The same wheel drives and returns the track of a small indoor vehicle, two to each track. The track is a chain of flat links, 10.8 mm from pin to pin and 3 mm thick, and eleven of them must pass for each turn. Every link has a central window 3.8 mm long and 5.4 mm wide, its middle 5.1 mm from one pin. In a skidding turn a link may arrive up to 1.5 mm off line. The wheel is carried from its inner face, on a steel spigot turned to 4.54 mm, 4.84 mm across its knurl and 3.4 mm long, with a collar of at least 7 mm behind it; nothing may show on the outer face. It takes 33 N radially, 0.12 N m from a stalled motor, and a 30 N sideways knock at the rim. Forty a year.

Eleven links of 10.8 mm wrap into a polygon whose flats lie 18.4 mm from the axis. Less half the link's thickness, that allows a rim of 33.8 mm diameter; I make it 33.7, so the links rest on it. The eleven teeth are 3.1 mm high, about the depth of the window. At the root they are 4.8 mm wide and guide the track with 0.3 mm each side. They taper to 2.3 mm, which catches a link 1.5 mm off line.

The 33 N load midway between two of the five spokes gives about 30 MPa in the rim's 1.8 x 4.8 mm section. The knock is worse: one 2.2 mm spoke alone would see 30 x 12.5 / 8.45 = 44 MPa, near PETG's limit. I therefore print it solid in PETG, flat, so that rim, spokes and teeth are stressed along the layers. The outer face lies on the bed, with supports under the teeth's taper.

The hole is 3.8 mm deep and leaves 1 mm of closed face. The spigot is melted in.

CAD program (CadQuery, mm):

```python
"""Wheel. Sprocket and idler. z = 0 is the middle of its width, and z points to the outer face; a spoke and a tooth lie on +x."""

import math
import cadquery as cq

TEETH, SPOKES = 11, 5
WHEEL_W, RIM_D, RIM_T, SPOKE_W, HUB_D = 4.8, 33.7, 1.8, 2.2, 7
TOOTH_H, TOOTH_ROOT, TOOTH_TIP = 3.1, 3.3, 2
TOOTH_TIP_W = 2.3  # across the track: the teeth taper inside the windows, and catch a link that arrives up to 1.5 off line
WHEEL_HOLE, WHEEL_HOLE_L = 4.5, 3.8  # blind, from the inner face

rim = RIM_D / 2
tooth_x = math.sqrt(rim**2 - (TOOTH_ROOT / 2) ** 2)
tooth = (
    cq.Workplane("YZ", origin=(tooth_x, 0, 0))
    .rect(TOOTH_ROOT, WHEEL_W)
    .workplane(offset=rim + TOOTH_H - tooth_x)
    .rect(TOOTH_TIP, TOOTH_TIP_W)
    .loft(ruled=True)
)
teeth = (
    cq.Workplane("XY")
    .polarArray(0, 0, 360, TEETH)
    .eachpoint(lambda loc: tooth.val().moved(loc))
)
spokes = (
    cq.Workplane("XY")
    .polarArray(0, 0, 360, SPOKES)
    .box(rim - RIM_T / 2, SPOKE_W, WHEEL_W, centered=(False, True, True))
)

inner_face = cq.Workplane("XY", origin=(0, 0, -WHEEL_W / 2))
hub = inner_face.circle(HUB_D / 2).extrude(WHEEL_W)
hole = inner_face.circle(WHEEL_HOLE / 2).extrude(WHEEL_HOLE_L)
wheel = (
    inner_face.circle(rim)
    .circle(rim - RIM_T)
    .extrude(WHEEL_W)
    .union(spokes)
    .union(hub)
    .union(teeth)
    .cut(hole)
)

result = wheel
```
